Two of these uprights carry a long overhanging trough on a wheeled food machine. Each stands on a base member 50 wide whose top is 125 above the floor. On its upper end goes a 10 mm cap plate whose top face is at 880, with two M10 bolts 62 apart along the trough. At worst each upright sees 175 N m, tipping it toward the trough's free end, which is 1,142 ahead of its centre. Bending of the uprights may let that end sink by 2 mm, no more. Along the trough there is room for 150. Expect daily washdown and 50 pieces a year.

Height first: 880 less the 10 mm cap and the 125 mm base leaves 745.

The sag limit governs, not stress. A 50 × 50 × 1.5 tube would carry the moment, but it would turn enough over 745 mm to drop the far end by about 6.5 mm. Doubling the depth along the trough to 100 raises the second moment to some 59 cm⁴. The end then sinks about 1.3 mm, and the stress is only 15 MPa. The same depth gives the two bolts, 62 apart, a cap that is supported on all sides.

Across the trough I keep 50, equal to the base member. With so little stress a 1.5 mm wall is enough and saves weight. The piece is plain rectangular tube in 304 stainless, sawn square at both ends, with no holes: the base closes it below and the cap above, so it has no ledge for water.

CAD program (CadQuery, mm):

```python
"""Post, drawn upright: z = 0 is its foot, 125 above the floor, and x runs along the trough."""

import cadquery as cq

TUBE, TUBE_WALL, TUBE_R = 50, 2, 3
BASE_TOP = 125
POST_W = 100
POST_WALL, POST_CAP_T = 1.5, 10
DECK_Z = 880
POST_L = DECK_Z - POST_CAP_T - BASE_TOP


def slab(w, h, r, z0, z1):
    return (
        cq.Workplane("XY", origin=(0, 0, z0))
        .rect(w, h)
        .extrude(z1 - z0)
        .edges("|Z")
        .fillet(r)
    )


def box_tube(w, h, length, wall=TUBE_WALL):
    outer = slab(w, h, TUBE_R - TUBE_WALL + wall, 0, length)
    inner = slab(w - 2 * wall, h - 2 * wall, TUBE_R - TUBE_WALL, 0, length)
    return outer.cut(inner)


post = box_tube(POST_W, TUBE, POST_L, POST_WALL)

result = post
```
